Between a robot's arm and its turning fork, a cable loop rolls round a 70 mm neck. This part encloses the loop. Datum: the arm's front face, z = 0, centred on the neck; x left, y up; mm.

- Face: M4 threads on a 160 circle at −50°, 40°, 130° and 220°. A 142 reducer lies sunk in the middle.
- A stop block stands inside with its foot at z = 3. At radius 78 it has M5 screws at 189° and 201° and 6 mm dowels at 181° and 209°, fixed in the arm.
- The loop lies at radius 67. Its bundle, about 15 mm thick, comes in along x from the right, at y = −69, z = 20.
- A fitter must reach the loop from the left. That opening gets a lid.
- The fork's face turns at z = 118. Its 3 mm zeroing pin needs a 90° notch, 2 deep, at radius 86, 30°, z = 116.
- Spatter outside. 400 a year.

The neck runs through the middle, so this is a cup without a centre: 177 mm outside, 116 mm long, with a 146 mm hole in its floor round the sunk reducer. That leaves 2 mm to the turning fork. I turn it from 6061-T6 tube, which keeps the notched rim true to the face on the arm.

The wall is 4 mm. It gives the lid's four M4 threads more than five turns, and the rim is just wide enough to lie under the whole pin at radius 86. The floor is 3 mm, as the stop block's foot asks.

The hand hole on the left is 80 mm long and about 120° wide. The cable way on the lower right is 29 mm wide, which leaves some 7 mm on either side of the bundle. Left sharp, the edges of both openings would come down on the inside to 58° at the hand hole and 52° at the cable way, and could cut a hand or a cable's jacket. So they are broken by 0.5 mm all round, inside and out. An end mill comes at each end of an opening face on, which leaves the corners square.

The dowel holes are reamed to 6.05 mm, so the drum slides over pins fixed in the arm and is clocked by them.

The part in build123d (millimetres):

```python
"""A4 drum."""

import math
from typing import NamedTuple
from build123d import *

X, Y, Z = Vector(1, 0, 0), Vector(0, 1, 0), Vector(0, 0, 1)
PITCH = {3: 0.5, 4: 0.7, 5: 0.8, 6: 1, 8: 1.25, 10: 1.5, 12: 1.75, 16: 2}
DRILL_STEP = 0.05  # between stock drills
LEAD_IN = 0.5
EDGE_BREAK = 0.5  # on cut edges that a hand meets
LAND_CORNER = 10


class Seat(NamedTuple):
    """A round machined face or bore with its floor on a plane; mouth: the height of its lead-in."""
    at: Plane
    d: float
    high: float
    mouth: float = 0


class Land(NamedTuple):
    """A flat machined face on a plane."""
    at: Plane
    long: float
    wide: float
    high: float


class Holes(NamedTuple):
    """Like holes that go down from a plane: drill, tap, ream, or with a flat bottom spot or bore."""
    at: Plane
    points: list
    d: float
    deep: float
    kind: str = "drill"

    def places(self, down=0):
        return [self.at.location * Pos(x, y, -down) for x, y in self.points]


class Slots(NamedTuple):
    """Like slots that go down from a plane, with so much travel along its x."""
    at: Plane
    points: list
    d: float
    deep: float
    travel: float

    places = Holes.places


class Notch(NamedTuple):
    """A 90 degree zeroing notch along a plane's x."""
    at: Plane
    long: float


class Reducer(NamedTuple):
    """A reducer stands on z = 0, the face that bears on its housing, with its output toward +z."""
    flange_d: float
    flange: float
    pilot_d: float
    length: float
    output_d: float
    spigot_d: float
    case_screws: tuple  # thread, count, circle
    output_screws: tuple
    bore: float
    ratio: int


def facing(origin, way, across=None):
    return Plane(origin, x_dir=across or (Y if abs(way.X) > 0.9 else X), z_dir=way)


def polar(radius, angle):
    return radius * math.cos(math.radians(angle)), radius * math.sin(math.radians(angle))


def ring(count, circle, start=None):
    start = 180 / count if start is None else start
    return [polar(circle / 2, start + 360 * k / count) for k in range(count)]


def grid(long, wide):
    return [(i * long / 2, j * wide / 2) for i, j in ((1, 1), (-1, 1), (-1, -1), (1, -1))]


def pair(long, wide=0):
    return [(-long / 2, -wide / 2), (long / 2, wide / 2)]


ELBOW_OFFSET = 170
NOTCH_DEEP = 2
HOLLOW_REDUCER = Reducer(142, 16, 118, 28, 110, 56, (5, 12, 130), (5, 8, 92), 53.2, 50)
NOSE = 100
NOSE_R = 88.5
ON_NOSE = facing((NOSE, 0, ELBOW_OFFSET), X)
A4_DRUM_LONG, A4_DRUM_WALL, A4_DRUM_FLOOR = 116, 4, 3
A4_LID_SCREW_TURN = 66
A4_LID_SCREWS = pair(56)
A4_LID_THREADS = [Holes(facing((*polar(NOSE_R, turn), A4_DRUM_LONG / 2), Vector(polar(1, turn)), Z), A4_LID_SCREWS, 4, A4_DRUM_WALL + 2, "tap") for turn in (A4_LID_SCREW_TURN, -A4_LID_SCREW_TURN)]
A4_DRUM_WINDOWS = [(18, 98, (45, X, Y), (45, X, -Y)), (4.5, 33.5, (22, -X, -Y), (52, -Y, -X))]  # hand hole, and the wrist cables' way in: bottom, top and both ends
A4_DRUM_THREADS = Holes(ON_NOSE, ring(4, 160, -50), 4, 10, "tap")
A4_DRUM_HOLES = Holes(facing((0, 0, 0), -Z), [(x, -y) for x, y in A4_DRUM_THREADS.points], 4.5, A4_DRUM_FLOOR + 1)
A4_GAUGE_TURN = 30
A4_GAUGE = polar(NOSE_R - 2.5, A4_GAUGE_TURN)
A4_NOTCH = Notch(facing((*A4_GAUGE, A4_DRUM_LONG), Z, Vector(A4_GAUGE)), 12)
A4_STOP_TURN = 15
A4_STOP_SCREWS, A4_STOP_DOWELS = ([polar(78, way * turn) for way in (1, -1)] for turn in (6, 14))
A4_DOWEL_SLIP = 6.05  # the m6 dowels are tight in the housing alone; drum and stop slide over both
A4_DRUM_STOP_HOLES = [Holes(facing((0, 0, 0), -Z, Vector(polar(-1, A4_STOP_TURN))), points, d, A4_DRUM_FLOOR + 1, kind) for points, d, kind in ((A4_STOP_SCREWS, 5.5, "drill"), (A4_STOP_DOWELS, A4_DOWEL_SLIP, "ream"))]
A4_DRUM = [(HOLLOW_REDUCER.flange_d / 2 + 2, 0), (NOSE_R, 0), (NOSE_R, A4_DRUM_LONG - 1), (NOSE_R - 1, A4_DRUM_LONG), (NOSE_R - A4_DRUM_WALL, A4_DRUM_LONG), (NOSE_R - A4_DRUM_WALL, A4_DRUM_FLOOR),
           (HOLLOW_REDUCER.flange_d / 2 + 2, A4_DRUM_FLOOR)]


def plan(corners):
    """A face through corners (x, y) or (x, y, radius)."""
    with BuildSketch() as sketch:
        area = sum(a[0] * b[1] - a[1] * b[0] for a, b in zip(corners, [*corners[1:], corners[0]]))
        Polygon(*[c[:2] for c in (corners if area > 0 else corners[::-1])], align=None)
        for x, y, radius in (c for c in corners if len(c) == 3):
            fillet(sketch.vertices().sort_by_distance((x, y, 0))[0], radius)
    return sketch.face()


def turned(profile, at=Plane.XY):
    """A profile of (radius, height) revolved about a plane's normal."""
    return Solid.revolve(Plane.XZ * plan(profile), 360, Axis.Z).transform_shape(at.reverse_transform)


def prism(face, at, high, edge=0, both=False):
    """A face raised from a plane, with its top edge, or both edges, rounded."""
    solid = Solid.extrude(face, Z * high)
    rims = solid.edges().group_by(Axis.Z)
    return (solid.fillet(edge, rims[-1] + rims[0] if both else rims[-1]) if edge else solid).transform_shape(at.reverse_transform)


def oblong(long, wide, radius, x=0, y=0):
    return plan([(x + u, y + v, radius) for u, v in grid(long, wide)])


def drilled(holes):
    """Size and full depth of the drill for these holes."""
    if holes.kind == "tap":
        return round(holes.d - PITCH[holes.d] + 0.001, 1), holes.deep + 3 * PITCH[holes.d]
    if holes.kind == "bore":
        return round(holes.d) - 0.5, holes.deep
    return (round(DRILL_STEP * round(holes.d / DRILL_STEP) - 0.2, 2), holes.deep + 1) if holes.kind == "ream" else (holes.d, holes.deep)


def cutters(cut):
    """What a seat, a land, a notch, slots or holes take away."""
    if isinstance(cut, Land):
        return [prism(oblong(cut.long, cut.wide, LAND_CORNER), cut.at, cut.high)]
    if isinstance(cut, Notch):
        flank = [(0, -NOTCH_DEEP), (NOTCH_DEEP + 0.5, 0.5), (0, 0.5)]
        ends = [Rot(0, 0, turn) * Pos(cut.long / 2, 0) * Solid.revolve(Plane.YZ * plan(flank), 180, -Axis.Z) for turn in (0, 180)]
        return [cut.at * joined(prism(plan([*flank[:2], (-NOTCH_DEEP - 0.5, 0.5)]), Plane.YZ.offset(-cut.long / 2), cut.long), *ends)]
    if isinstance(cut, Slots):
        with BuildSketch(mode=Mode.PRIVATE) as slots, Locations(cut.points):
            SlotCenterToCenter(cut.travel, cut.d)
        return [prism(face, cut.at.offset(-cut.deep), cut.deep) for face in slots.faces()]
    r = cut.d / 2
    if isinstance(cut, Seat):
        wall = [(r, cut.mouth - LEAD_IN), (r + LEAD_IN, cut.mouth)] if cut.mouth else [(r, cut.high)]
        return [turned([(0, 0), (r, 0), *wall, (0, cut.high)], cut.at)]
    core, deep = drilled(cut)
    below = [(core / 2, -cut.deep), (core / 2, -deep)] if deep > cut.deep else []
    point = 0 if cut.kind in ("spot", "bore") else core / 2 * math.tan(math.radians(20))
    hole = turned([(0, 0), (r, 0), (r, -cut.deep), *below, (0, -deep - point)])
    return [place * hole for place in cut.places()]


def machine(*cuts):
    """Cuts seats, lands and holes in the part that is being built."""
    add([tool for cut in cuts for tool in cutters(cut)], clean=False, mode=Mode.SUBTRACT)


def joined(*solids):
    return solids[0].fuse(*solids[1:]).solid()


def machined(blank, *cuts):
    with BuildPart() as piece:
        add(blank)
        if cuts:
            machine(*cuts)
    return piece.part


def window_end(far, out, along):
    """The plan of a window's flat end, so far from the axis, from the bore outward, with both its edges broken."""
    points = []
    for r, way in ((NOSE_R - A4_DRUM_WALL, 1), (NOSE_R, -1)):
        turn = math.acos(far / r)
        on_end = out * far + along * (r * math.sin(turn) + way * EDGE_BREAK)
        on_wall = out * (r * math.cos(turn + EDGE_BREAK / r)) + along * (r * math.sin(turn + EDGE_BREAK / r))
        points += [on_wall * 2 - on_end, on_end][::way]
    return [(p.X, p.Y) for p in points]


def window(low, top, first, last):
    """What an opening takes out of the drum's wall; it flares at both faces of the wall, which breaks its edges."""
    bore, edge, outside = NOSE_R - A4_DRUM_WALL, EDGE_BREAK, (first[1] + last[1]) * 2 * NOSE_R
    side = [(bore - edge, 2 * edge), (bore + edge, 0), (NOSE_R - edge, 0), (NOSE_R + edge, 2 * edge)]  # radius, flare
    band = turned([*((r, low - flare) for r, flare in side), *((r, top + flare) for r, flare in side[::-1])])
    ends = plan([*window_end(*first), (outside.X, outside.Y), *window_end(*last)[::-1]])
    return (band & prism(ends, Plane.XY, A4_DRUM_LONG)).solid()


drum = turned(A4_DRUM).cut(*[window(*sizes) for sizes in A4_DRUM_WINDOWS]).solid()
result = machined(drum, A4_NOTCH, A4_DRUM_HOLES, *A4_DRUM_STOP_HOLES, *A4_LID_THREADS)
```
